Each folding blade of a drone's propeller swings on a shoulder screw. Held only at its foot, that screw would bend, so its upper end needs support.

- Datum: rotor axis and top face of the hub's centre block, which is 32 × 34 mm.
- Four M4 screws come down into the block at (±11, ±11).
- The blade screws have 8 mm shoulders and stand at x = ±35, y = 0. Their 13 mm heads seat 4 mm above the block's top.
- Each blade weighs 90 g, with its centre of mass about 180 mm from the axis, and runs at up to 4,500 rpm. It pulls 5.5 mm below the block's top; the screw's other support is 14 mm below it.
- The pair of blades must stay balanced.
- Rain, dust and spray.
- 1,200 a year.

At 4,500 rpm a blade pulls 0.09 × 0.18 × 471² = 3.6 kN. A little over half of it, about 1.9 kN, reaches this plate.

The screw heads fix the thickness at 4 mm. The pressure in the 8 mm hole is then 1,900 / (8 × 4) = 59 MPa, and the net section beside the hole, about 78 mm², sees 24 MPa. 6061-T6 has ample reserve for both, with room for fatigue.

A flat plate like this is laser cut. Only the two pivot holes need accuracy, so they are finished to 8.1 mm in a jig, which also keeps them equally far from the axis.

The outline is 34 mm wide over the block and tapers to rounded ends at x = ±48. That leaves 9 mm of metal outside each pivot hole, and the same shape at both ends for balance. Tumbling takes off the burrs, and anodising keeps the spray from biting.

The model, in CadQuery:

```python
"""Hub cap."""

import cadquery as cq

BOTH = (-1, 1)
CLEAR = {3: 3.4, 4: 4.5, 5: 5.5, 6: 6.6}  # ISO 273 clearance holes


def corners(x, y):
    return [(i * x, j * y) for i in BOTH for j in BOTH]


SHAFT_HEAD = (20, 3)
PIVOT_X = 35
PIVOT_D = 8
HUB_BLOCK = (32, 34, 12)
HUB_END_R = 13
CAP_T = 4
PIVOT_PLAY = 0.1
HUB_SCREWS = corners(11, 11)
CAP_PIVOTS = [(j * PIVOT_X, 0) for j in BOTH]


def mirrored(half):
    """The corners of an outline that is alike on both sides of x = 0."""
    return [*half, *((-x, y) for x, y in half[::-1])]


def fourfold(quarter):
    """The corners of an outline that is alike in all four quarters."""
    return mirrored([*quarter, *((x, -y) for x, y in quarter[::-1])])


HUB_OUTLINE = fourfold([(HUB_BLOCK[0] / 2 + 4, HUB_BLOCK[1] / 2), (PIVOT_X + HUB_END_R, HUB_END_R - 2)])


def make_hub_cap():
    return (
        cq.Workplane("XY")
        .polyline(HUB_OUTLINE)
        .close()
        .extrude(CAP_T)
        .edges("|Z").edges("<Y or >Y")
        .fillet(20)
        .edges("|Z").edges("<X or >X")
        .fillet(10)
        .faces(">Z")
        .workplane(origin=(0, 0, CAP_T))
        .hole(SHAFT_HEAD[0] - 4)
        .pushPoints(HUB_SCREWS)
        .hole(CLEAR[4])
        .pushPoints(CAP_PIVOTS)
        .hole(PIVOT_D + PIVOT_PLAY)
    )


result = make_hub_cap()
```
